- Joins two folding blades to a drone's motor. 360 a year.
- Datum: motor axis and the flat top of the motor.
- Motor: a shaft head 13.9 mm across stands 1.5 mm proud in the middle; four M3 threads lie on a 22 mm circle.
- Blades pivot 26 mm to each side. Their eyes are 21 mm wide and 8 mm thick, with 8.2 mm bores. Eye, washers and spring fill 9.7 mm.
- Each blade swings 90° either way and must stop there.
- A 3 mm bridge plate closes the top. It has seats 8.08 mm across and 1.2 mm deep over both pivots and the centre, and M4 screws at the pivots.
- At full thrust: 97 N lift, 3 N m, and 1.8 kN outward pull from each blade.
- Outdoors, with constant load changes.

The blades' pull governs. If a post had to take it alone, 1,800 N would act 5.2 mm above the plate: 9.4 N m on a post 8 mm across with a 4 mm bore, or about 200 MPa. 7075-T6 yields near 500 MPa; 6061, near 240 MPa, would leave little. The bridge, clamped on the post tops, relieves them further.

Posts, plate and stops are milled from one block, so no joint lies at the loaded root. The plate is 72 × 30 mm and 3.5 mm thick, narrowing toward its ends. A 14 mm recess below, 1.7 mm deep, centres the hub on the shaft head without bottoming on it.

Four pegs, 4 mm across, stand 13.5 mm from the axis lengthwise. Their outer sides are 15.5 mm out, exactly where the flank of a 21 mm eye comes when the blade is square to the hub.

The model, in FreeCAD:

```python
"""Propeller hub."""

import FreeCAD as App
import Part
from FreeCAD import Vector
from math import cos, radians, sin

CLEAR = {3: 3.4, 4: 4.5}
SHAFT_HEAD_D = 14
SHAFT_HEAD_H = 1.5
HUB_T, HUB_END, HUB_MIDDLE, HUB_CORNER_R, HUB_SCREW_R = 3.5, (36, 7), (19, 15), 6, 11
PIVOT_X = 26
PIVOT_D = 8
BRIDGE_SEAT = 1.2
PEG_D, PEG_Y = 4, 11.5
EYE_R = 10.5
EYE_T = 8
BLADE_WASHER_T = 0.5
WAVE_GAP = 0.7
POST_H = WAVE_GAP + EYE_T + 2 * BLADE_WASHER_T
PEG_X, PEG_TOP, HUB_REGISTER = PIVOT_X - EYE_R - PEG_D / 2, HUB_T + EYE_T, SHAFT_HEAD_H + 0.2
SIDES = (-1, 1)


def polar(r, angle, z=0):
    return Vector(r * cos(radians(angle)), r * sin(radians(angle)), z)


def post(points, d, height):
    """Round bosses that start at the points."""
    return [Part.makeCylinder(d / 2, height, p) for p in points]


HUB_SCREWS = [polar(HUB_SCREW_R, a) for a in (45, 135, 225, 315)]
BLADE_PIVOTS = [Vector(i * PIVOT_X, 0, 0) for i in SIDES]
HUB_POSTS = BLADE_PIVOTS + [Vector()]
HUB_PEGS = [Vector(i * PEG_X, j * PEG_Y, 0) for i in SIDES for j in SIDES]


def hub_plate():
    right = [(HUB_MIDDLE[0], -HUB_MIDDLE[1]), (HUB_END[0], -HUB_END[1]), HUB_END, HUB_MIDDLE]
    points = [Vector(x, y, 0) for x, y in right + [(-x, -y) for x, y in right]]
    plate = Part.Face(Part.makePolygon(points + points[:1])).extrude(Vector(0, 0, HUB_T))
    corners = [e for e in plate.Edges if e.BoundBox.ZLength > HUB_T / 2]
    return plate.makeFillet(HUB_CORNER_R, corners)


hub = hub_plate().multiFuse(
    post(HUB_POSTS, PIVOT_D, HUB_T + POST_H + BRIDGE_SEAT)
    + post(HUB_PEGS, PEG_D, PEG_TOP)
).removeSplitter()

holes = (
    post([Vector()], SHAFT_HEAD_D, HUB_REGISTER)
    + post(HUB_SCREWS, CLEAR[3], HUB_T)
    + post(BLADE_PIVOTS, 4, HUB_T + POST_H + BRIDGE_SEAT)
)
for hole in holes:
    hub = hub.cut(hole)

result = hub.removeSplitter()
Part.show(result)
```
